In a tilting microscope head, a mirror has to turn half as far as the binocular. The motion starts at this gear, which stays fixed while a brass wheel of 40 teeth, module 0.5 and 5 mm wide, rolls round it at 15 mm centres. A 30-tooth gear fixed to the wheel drives an equal one on the mirror, which turns about the fixed gear's axis. The fixed gear sits on a steel seat of 5.98 mm diameter that runs 9.9 mm from a shoulder. The wheel's teeth lie 4 to 9 mm from that shoulder, and over the first 3.9 mm a bush with a 12 mm bore surrounds the seat. The gear must not slip on the seat, as that would misaim the mirror. Tooth load stays below 3 N, motion is slow and by hand, and a spring takes up backlash. Quantity: 400 a year.

Half the wheel's teeth gives the ratio: 20 teeth at module 0.5, a 10 mm pitch circle that fits the 15 mm centres. The load is tiny, so I choose brass, which turns and hobs cleanly, and finish it in black nickel. Each tooth is thinned by 0.04 mm so that the mesh never binds.

The toothed part is 5 mm wide like the wheel. Beside it stands a hub of 8.5 mm diameter and 4 mm length, which reaches into the bush with 1.75 mm of air all round and rests on the shoulder. The hub is smaller than the 8.75 mm tooth root, so the hob can run out over it.

A 2 mm pin through the middle of the hub and the seat stops any slip. That leaves 1 mm of brass at either side of the hole.

The part in FreeCAD (millimetres):

```python
"""Pinion. z = 0 is the teeth's free end; the hub's end, at z = 9, rests on the seat's shoulder."""

from math import acos, cos, degrees, pi, radians, sin, tan
import FreeCAD as App
import Part
from FreeCAD import Vector

PINION_SEAT = 6
PINION_HUB = (8.5, 4)
CROSS_PIN = 2
MODULE = 0.5
PINION = 20
BACKLASH = 0.04
FACE = 5


def polar(r, angle):
    return Vector(r * cos(radians(angle)), r * sin(radians(angle)), 0)


def toothed(count):
    """A spur gear with 20 degree flanks and a tooth on +x."""
    r, base = MODULE * count / 2, MODULE * count / 2 * cos(radians(20))
    involute = lambda at: tan(acos(min(base / at, 1))) - acos(min(base / at, 1))
    flank = [(at, degrees((pi * MODULE / 2 - BACKLASH) / 2 / r + involute(r) - involute(at))) for at in (r - MODULE, r, r + MODULE)]
    edges = []
    for k in range(count):
        rise, fall, after = ([polar(at, 360 * (k + on) / count + s * a) for at, a in flank] for on, s in ((0, -1), (0, 1), (1, -1)))
        edges += [
            Part.Arc(rise[0], rise[1], rise[2]).toShape(),
            Part.Arc(rise[2], polar(r + MODULE, 360 * k / count), fall[2]).toShape(),
            Part.Arc(fall[2], fall[1], fall[0]).toShape(),
            Part.Arc(fall[0], polar(r - 1.25 * MODULE, 360 * (k + 0.5) / count), after[0]).toShape(),
        ]
    return Part.Face(Part.Wire(edges)).extrude(Vector(0, 0, FACE))


hub = Part.makeCylinder(PINION_HUB[0] / 2, PINION_HUB[1], Vector(0, 0, FACE))
bore = Part.makeCylinder(PINION_SEAT / 2, FACE + PINION_HUB[1])
cross_pin = Part.makeCylinder(
    CROSS_PIN / 2,
    PINION_HUB[0] + 1,
    Vector(0, -(PINION_HUB[0] + 1) / 2, FACE + PINION_HUB[1] / 2),
    Vector(0, 1, 0),
)

result = toothed(PINION).fuse(hub).cut(bore).cut(cross_pin)
Part.show(result)
```
